- What it does: closes one end of a magnet rotor and offers metal that can be removed to balance it.
- Sits on a shaft seat of 22.04 mm, against the end of a 40 mm laminated core.
- A thin sleeve of 40.875 mm inside diameter reaches 2 mm past the core and is bonded over the ring.
- At the rear end a bearing begins 5 mm from the core and must stay clear. At the front end a shaft collar stands 3 mm from the core.
- The magnets' field must not find a short way round through this part.
- The rotor weighs about 0.67 kg and turns at up to 4,000 rpm.
- 10,000 a year, two in each motor.

A steel ring would short the magnets' field at their ends, so the ring must be non-magnetic. Brass C360 is also dense and drills cleanly, which suits balancing. It is turned from tube, which saves boring out the middle.

The bore is 21.98 mm, a press of 0.06 mm on the seat. The outside is 40.815 mm and leaves 0.03 mm all round for adhesive under the sleeve.

At 3 mm thick, the ring fills the space to the front collar and stays 2 mm clear of the rear bearing. It also stands 1 mm out of the sleeve. A flat-bottomed 4 mm hole, milled 2 mm deep at 17 mm radius, removes 0.21 g, a correction of about 3.6 g mm. A 118° drill must not go in to that depth at full width: its point runs 1.2 mm ahead and would break through the ring by 0.2 mm, toward the core and magnets. Edges have 0.3 mm chamfers that lead the ring onto the shaft and into the sleeve.

CAD program (OpenSCAD, mm):

```openscad
// Balance ring.

$fn = 192;

IN = 25.4;

SLEEVE_T = 0.2;
GLUE = 0.03;
SLEEVE_D = (1 + 5 / 8) * IN;  // outside of the sleeve, a stock tube; it leaves an air gap of 0.5 to the motor's stator
ROTOR_D = SLEEVE_D - 2 * SLEEVE_T - 2 * GLUE;
BALANCE_T = 3;
BALANCE_BORE = 21.98;
RING_EDGE = 0.3;

module chamfered_ring(r_in, r_out, h, c) {
    rotate_extrude()
        polygon([
            [r_in + c, 0],
            [r_out - c, 0],
            [r_out, c],
            [r_out, h - c],
            [r_out - c, h],
            [r_in + c, h],
            [r_in, h - c],
            [r_in, c]
        ]);
}

chamfered_ring(BALANCE_BORE / 2, ROTOR_D / 2, BALANCE_T, RING_EDGE);
```
